- Job: hang one end of a drone's rear radar from a crossbar. A second hanger, 121 mm away, holds the other end.
- Datum: the radar's axis, which is level and parallel to the bar.
- Bar: 18 mm tube, its axis 62 mm from the datum toward 90°, crossed by one M4 bolt in the 0° direction.
- Radar: a drum of about 90 mm diameter. Its flat end bears on this part. A stub of 52 mm diameter with the cable stands out of that end.
- Three M3 × 12 screws on a radius of 34 mm, at 30°, 150° and 270°, pass through into the radar.
- Load: 0.4 kg at 2 g, and brushing crops.
- Sun, hosing and chemicals; 20,000 a year.
- The maker's filled plastics tend to sink much above 4.5 mm.

The load is small, but the shape joins a flat ring to a longer round eye on a parallel axis. Moulding gives both in one shot, and glass-filled nylon is stiff enough at 4 mm.

The ring is 88 mm across, just inside the radar's edge, with a 52.6 mm opening for the stub. That leaves a band about 18 mm wide for the three screws. A tapering neck leads up to the eye.

The eye is 14 mm long, so that it sits square on the bar. Its thinnest walls are 3.4 to 3.9 mm. Its rounded corners are thicker, up to 5.6 mm as moulded, and may sink a little; nothing bears on their outside, and the bore is sized afterwards. The mould parts through the middle of the plate, and both sides draw from there. Draft would leave the eye touching the bar only at its waist, so it is moulded small and then sized to 18.25 mm. The bolt hole runs across the draw and is drilled.

The model, in build123d:

```python
"""Ring hanger."""

import math
from collections import namedtuple
from build123d import *

DRAFT = 1.5
X = Vector(1, 0, 0)
Z = Vector(0, 0, 1)
PITCH = {3: 0.5, 4: 0.7, 5: 0.8, 6: 1, 8: 1.25, 20: 2.5}
CLEAR = {3: 3.4, 4: 4.5, 5: 5.5, 6: 6.6, 8: 9}
BAR_D = 18
HANGER_DROP = 62
HANGER_THICK = 4
RADOME_R = 45
RADAR_STUB = (26, -25)
RADAR_SCREW_R = 34


def at(frame, x=0, y=0, z=0):
    return (frame * Pos(x, y, z)).position


def way(frame, direction):
    return at(frame, *direction) - frame.position


def polar(r, angle):
    return r * math.cos(math.radians(angle)), r * math.sin(math.radians(angle))


def seat(point, outward):
    """The place of a screw head or nut that bears at point."""
    return Plane(point, z_dir=outward).location


RADAR_SEATS = [seat((*polar(RADAR_SCREW_R, 30 + 120 * k), 0), -Z) for k in range(3)]
CUT = Mode.SUBTRACT
Hole = namedtuple("Hole", "at along d depth kind", defaults=[""])  # kind: "tap" or "ream"


def outline(points, r=0):
    """A flat face through points (x, y), or (x, y, corner radius)."""
    clockwise = sum(a[0] * b[1] - a[1] * b[0] for a, b in zip(points, [*points[1:], points[0]])) < 0
    with BuildSketch(mode=Mode.PRIVATE) as sketch:
        Polygon(*[p[:2] for p in points[::-1 if clockwise else 1]], align=None)
        for p in points:
            if radius := p[2] if len(p) > 2 else r:
                fillet(sketch.vertices().sort_by_distance((*p[:2], 0))[0], radius)
    return sketch.face()


def oblong(x0, x1, y0, y1, r=0):
    return outline([(x0, y0), (x1, y0), (x1, y1), (x0, y1)], r)


def disc(d, x=0, y=0):
    return Face(Wire.make_circle(d / 2, Plane((x, y, 0))))


def both_sides(points):
    """The whole outline from its right half."""
    return points + [(-p[0], *p[1:]) for p in reversed(points) if p[0]]


def prism(face, height, plane=Plane.XY, draft=0.0):
    """A face drawn up from the plane, or down if height is negative; it narrows by the draft."""
    solid = Solid.extrude_taper(face, Z * abs(height), draft) if draft else Solid.extrude(face, Z * abs(height))
    return Plane(plane).location * (solid.mirror(Plane.XY) if height < 0 else solid) if isinstance(plane, Location) else prism(face, height, plane.location, draft)


def pad(face, height, plane=Plane.XY, draft=0.0, mode=Mode.ADD):
    """Extrudes; a pair of heights goes both ways from a parting plane."""
    add([prism(face, h, plane, draft) for h in (height if isinstance(height, tuple) else (height,))], mode=mode)


def spun(profile, place=Pos(), angle=360):
    return place * Solid.revolve(Plane.XZ * (profile if isinstance(profile, Face) else outline(profile)), angle, Axis.Z)


def cone(start, along, d, length, draft=0.0):
    plane, tip = Plane(start, z_dir=along), d / 2 - length * math.tan(math.radians(draft))
    return Solid.make_cone(d / 2, tip, length, plane) if draft else Solid.make_cylinder(d / 2, length, plane)


def boss(start, along, d, length, draft=0.0, mode=Mode.ADD):
    """A round boss; a list of starts or of directions gives a pattern."""
    starts, ways = (v if isinstance(v, list) else [v] for v in (start, along))
    add([cone(p, w, d, length, draft) for p in starts for w in ways], mode=mode)


def bore(start, along, d, length, draft=0.0):
    boss(start, along, d, length, draft, CUT)


def under(seats, d, depth, kind="", gap=0.0):
    """The holes below screw seats, beginning gap under each."""
    return [Hole(at(s, z=-gap), way(s, -Z), d, depth, kind) for s in seats]


def drill(holes):
    """Drilled, reamed and tapped holes, each with the drill's point; a tap drill goes two pitches further."""
    tools = []
    for h in holes:
        r = h.d / 2
        core, deep = (r - PITCH[h.d] / 2, h.depth + 2 * PITCH[h.d]) if h.kind == "tap" else (r, h.depth)
        steps = [(r, h.depth), (core, h.depth)] if h.kind == "tap" else []
        tools.append(spun([(0, 0), (r, 0), *steps, (core, deep), (0, deep + 0.6 * core)], seat(h.at, h.along)))
    add(tools, mode=CUT)


HANGER_SEAT = seat((-13, HANGER_DROP, 0), -X)


def hanger_holes():
    return [Hole(Vector(0, HANGER_DROP, 7), -Z, BAR_D + 0.25, 15), *under([HANGER_SEAT], CLEAR[4], 28, gap=-0.5)]


as_cast = False
r = RADOME_R - 1
holes = [(0, 0, 2 * RADAR_STUB[0] + 0.6), *[(s.position.X, s.position.Y, CLEAR[3]) for s in RADAR_SEATS]]
as_cast = as_cast

t = HANGER_THICK / 2
with BuildPart() as part:
    pad(disc(2 * r), (t, -t), draft=DRAFT)
    pad(outline(both_sides([(r * 0.8, r * 0.5), (9, HANGER_DROP - 6)])), (t, -t), draft=DRAFT)
    pad(oblong(-13, 13, HANGER_DROP - 12.5, HANGER_DROP + 12.5, 9), (7, -7), draft=0.5)
    bore((0, HANGER_DROP), [Z, -Z], BAR_D - 0.6, 7, -1)
    for x, y, d in holes:
        bore((x, y, -t), Z, d, HANGER_THICK)
    if not as_cast:
        drill(hanger_holes())

result = part.part
```
